Your part is the spindle of a small drone motor. It centres the bell and the propeller, and stops the rotor from flying off. Drive torque goes straight from bell to propeller, so the spindle needn't carry it.

From the mounting face upward: two bearings of 1.5 mm bore at 0.2 to 2.2 mm and 9 to 11 mm, with inner rings 2.4 mm outside; the bell's cap, with a 2 mm hole from 11.5 to 14.4 mm, pressed on from above; then the propeller's hub, 1.5 mm bore and 5.5 mm tall.

Under the lower bearing go a 0.5 mm washer and a DIN 6799 clip, size 1.2, 0.3 mm thick. The rotor should have 0.1 mm of end play without any adjusting. The arm below has a clearance hole 3 mm deep.

It sees 2.3 N of upward thrust, 50,000 rpm, crashes and damp. 12,000 a year.

Crashes would bend a soft pin this thin, and damp would rust a plain one, so it is stainless 420: turned from wire, hardened, then ground.

The running diameter is 1.49 mm, which slides into the 1.5 mm bearings and centres the propeller. A collar from 11 to 11.5 mm stands on the upper inner ring. At 2.3 mm across it stays inside that ring's 2.4 mm and touches nothing fixed. The cap is pressed down to the collar, so its height needs no gauge.

Above the collar a land of 2.015 mm grips the cap's 2 mm hole. It tapers off at its top, which leads it into the hole.

The clip's groove is 1.2 mm in diameter and starts 0.7 mm below the mounting face. Clip and washer take 0.8 of the 0.9 mm up to the bearing, which leaves the 0.1 mm of play.

The shaft is 20 mm long: 4.2 mm enters the hub, and the lower end stays 1.6 mm inside the arm's hole.

CAD program (build123d, mm):

```python
"""Motor shaft."""

from build123d import *

MOTOR_H = 14.4
TUBE_TOP = 11
BEARING = (1.5, 4, 2)  # 681X ZZ: bore, outside, width
BEARING_Z = (0.2, TUBE_TOP - BEARING[2])
LEAD_IN = 0.15
CAP_CEILING = 11.5
SHAFT_D, SHAFT_L, SHAFT_Z = BEARING[0] - 0.01, 20, -1.4  # it slides into the bearings
SHAFT_HOLE, SHAFT_TIGHT = 2, 0.015  # the shaft has a land in the cap, as large as the smallest reamer
COLLAR_D = 2.3  # the cap is pressed down to the shaft's collar, which stands on the upper inner ring
WASHER_T = 0.5
END_PLAY = 0.1
CLIP_T = 0.3
GROOVE_D = 1.2
GROOVE_W = 0.5
GROOVE_Z = BEARING_Z[0] - WASHER_T - END_PLAY - CLIP_T
UP = (Align.CENTER, Align.CENTER, Align.MIN)


def turned(profile):
    """A closed (radius, z) profile, as the face that is revolved about z."""
    with BuildSketch(Plane.XZ) as s:
        with BuildLine():
            Polyline(*profile, close=True)
        make_face()
    return s.sketch


LAND = (SHAFT_HOLE + SHAFT_TIGHT) / 2
SHAFT_LAND = [(SHAFT_D / 2, TUBE_TOP), (COLLAR_D / 2, TUBE_TOP), (COLLAR_D / 2, CAP_CEILING), (LAND, CAP_CEILING),
              (LAND, MOTOR_H - LAND + SHAFT_D / 2), (SHAFT_D / 2, MOTOR_H)]  # radius, z

with BuildPart() as p:
    with Locations((0, 0, SHAFT_Z)):
        Cylinder(SHAFT_D / 2, SHAFT_L, align=UP)
    chamfer(p.edges().filter_by(GeomType.CIRCLE), LEAD_IN)
    revolve(turned([(0, TUBE_TOP), *SHAFT_LAND[1:], (0, MOTOR_H)]), Axis.Z)
    revolve(turned([(GROOVE_D / 2, GROOVE_Z), (SHAFT_D, GROOVE_Z), (SHAFT_D, GROOVE_Z + GROOVE_W), (GROOVE_D / 2, GROOVE_Z + GROOVE_W)]), Axis.Z, mode=Mode.SUBTRACT)

result = p.part
```
